Between the level end and the level crown of a pergola's arch runs a straight sloping member, 40,000 a year, joined permanently to 25 x 50 mm steel tubes with 1 mm walls at both ends. From its lower end, on the centre line, it runs 1,405 mm horizontally and rises 273 mm; rafters rest flat on its top at 463 and 998 mm along the slope, and a knee brace lies flat against its underside at 321 mm, each held by one M6 screw from outside. Wind bends it by 220 Nm at the brace, the roof's load by about 102 Nm at the upper rafter, and it stands outdoors.

The neighbours set the outline, so the open questions are the wall and the threads.

- **Tube:** 25 x 50 x 1 mm S235, 1,431 mm along its centre line. Each end is cut at 5.5°, half of the 11° bend, so the outlines meet for a TIG weld.
- **Strength:** the brace's hole leaves a section modulus of about 1,530 mm³. There 220 Nm gives 144 MPa, against a yield of 235. At the upper rafter 102 Nm gives 67 MPa. A thicker wall isn't needed.
- **Threads:** a 1 mm wall has one pitch of M6, and the inside can't be reached once the arch is welded. Three 9.2 mm holes take blind rivet nuts, two on top and one below.
- **Seats:** the holes are countersunk to 10.2 mm, so the nuts lie flush and rafters and brace bear on the tube.
- **Finish:** powder coat after welding.

The model, in CadQuery:

```python
"""Arch slope. Tail, slope and crown are mitred and welded into half an arch."""

from math import cos, radians, tan
import cadquery as cq

SPAN = 3100
SLOPE = 11
KNEE, CROWN = 45, 100  # the slope starts this far from the post's centre, and ends this far from the middle
RAFTER_PITCH = 535  # along the slope
WALL, TUBE_R = 1, 2  # wall and corner of the frame's tubes
BEAM_W = 25
BEAM_H = 50
UPPER_W = 60
BRACE_H = 15
BRACE_REACH, BRACE_LEG, BRACE_HOLE = 285, 100, 50  # corner to bend, bend to end, end to screw
NUT_HOLE, NUT_HEAD = 9.2, 10.2  # 9.04 once coated; the head lies in a countersink
SLOPE_L = (SPAN / 2 - KNEE - CROWN) / cos(radians(SLOPE))
RAFTER_SEATS = [SLOPE_L + CROWN / cos(radians(SLOPE)) - n * RAFTER_PITCH for n in (1, 2)]
BRACE_X = (UPPER_W + BRACE_H) / 2
BRACE_SCREW = BRACE_REACH + BRACE_LEG - BRACE_HOLE

# Where the centre lines of a brace's two ends meet, along the slope
BRACE_CORNER = (BRACE_X - KNEE) / cos(radians(SLOPE)) - (BEAM_H + BRACE_H) / 2 * tan(radians(SLOPE))
BRACE_SEAT = BRACE_CORNER + BRACE_SCREW


def bar_stock(width, height, corner):
    """Rounded bar along x, longer than the slope at both ends."""
    return (
        cq.Workplane("YZ", origin=(-BEAM_H, 0, 0))
        .rect(width, height)
        .extrude(SLOPE_L + 2 * BEAM_H)
        .edges("|X")
        .fillet(corner)
    )


# Beam tube along x
tube = bar_stock(BEAM_W, BEAM_H, TUBE_R).cut(
    bar_stock(BEAM_W - 2 * WALL, BEAM_H - 2 * WALL, TUBE_R - WALL)
)

# The mitres move the top edge toward +x
lean = BEAM_H * tan(radians(SLOPE / 2))
mitred = (
    cq.Workplane("XZ")
    .polyline([(-lean, -BEAM_H), (SLOPE_L - lean, -BEAM_H), (SLOPE_L + lean, BEAM_H), (lean, BEAM_H)])
    .close()
    .extrude(BEAM_W, both=True)
)
bar = tube.intersect(mitred)

# Countersunk, so that the rivet nut lies flush and what is screwed on bears on the tube's face
bar = (
    bar.faces("<Z")
    .workplane(origin=(BRACE_SEAT, 0, 0))
    .cskHole(NUT_HOLE, NUT_HEAD, 90, depth=2 * WALL)
)
bar = (
    bar.faces(">Z")
    .workplane(origin=(0, 0, 0))
    .pushPoints([(x, 0) for x in RAFTER_SEATS])
    .cskHole(NUT_HOLE, NUT_HEAD, 90, depth=2 * WALL)
)

result = bar
```
